- Guides a syringe plunger and backs up its O-ring; 1,500 a year.
- Datum: the plunger's axis at the floor of a seat in a metal plate. The seat is 20 mm across and 4 mm deep.
- From 4 to 6 mm there is a sheet wall with a 21 mm hole.
- At 6 mm the barrel begins and must bear on the wall. Its mouth is 15.3 mm across and ends in a step at 14.7 mm. The 12 x 2 mm O-ring lies against that step and needs room to widen when squeezed.
- The barrel must be centred on the plunger, which is ground stainless steel, 11.95 mm across, with a 30 mm stroke.
- Buffer that passes the O-ring must reach a 2.5 mm drain in the underside of the barrel, 9 mm from the datum, however this part is turned when fitted.
- At a blocked line, 10.7 bar pushes the O-ring against it.

Three diameters have to share one axis here: plunger, plate seat and barrel. The gland is therefore turned and reamed in one set-up. Acetal slides well on ground steel and withstands buffer.

The 12 mm bore gives the plunger 0.05 mm of play over a length of 11.9 mm. The 19.95 mm body fills the plate's seat and clears the wall's hole. It is 5.9 mm long, 0.1 mm short of the barrel, so the barrel bears on the wall and not on the gland.

A 15.25 mm spigot centres the barrel and leaves the O-ring 2.8 mm of length.

Leakage passes through a 1.5 mm cross hole into a groove all round the spigot. The groove meets the drain at any angle of fitting. It leaves a 1.05 mm wall: 1.07 MPa on the O-ring's 72 mm² is 77 N, and 77 / 40 mm² = 1.9 MPa.

The part in FreeCAD (millimetres):

```python
"""Seal gland."""

import FreeCAD as App
import Part
from FreeCAD import Vector

FIT = 0.05  # off every shaft that slides
T = 2
PLUNGER_D = 12
GLAND_D, GLAND_SEAT, GLAND_SPIGOT, WEEP = 20, 4, 6, 3
SEAL_D = 15.3


def span(size, middle=0):
    return middle - size / 2, middle + size / 2


def tube(outer, inner, zs):
    base, height = Vector(0, 0, zs[0]), zs[1] - zs[0]
    return Part.makeCylinder(outer / 2, height, base).cut(Part.makeCylinder(inner / 2, height, base))


GLAND_BODY = GLAND_SEAT + T - 0.1
GLAND_L, GLAND_R, SPIGOT_R = GLAND_BODY + GLAND_SPIGOT, (GLAND_D - FIT) / 2, (SEAL_D - FIT) / 2
GLAND_GROOVE, GLAND_WEEP = (SEAL_D - 1.2, *span(2, GLAND_BODY + WEEP)), 1.5

body = Part.makeCylinder(GLAND_R, GLAND_BODY)
spigot = Part.makeCylinder(SPIGOT_R, GLAND_SPIGOT - 0.4, Vector(0, 0, GLAND_BODY))
tip = Part.makeCone(SPIGOT_R, SPIGOT_R - 0.4, 0.4, Vector(0, 0, GLAND_L - 0.4))
gland = body.multiFuse([spigot, tip]).removeSplitter()

gland = gland.cut(Part.makeCylinder(PLUNGER_D / 2, GLAND_L + 2, Vector(0, 0, -1)))
gland = gland.cut(tube(GLAND_D, GLAND_GROOVE[0], GLAND_GROOVE[1:]))
gland = gland.cut(
    Part.makeCylinder(GLAND_WEEP / 2, GLAND_D, Vector(GLAND_R, 0, GLAND_BODY + WEEP), Vector(-1, 0, 0))
)

result = gland.removeSplitter()
Part.show(result)
```
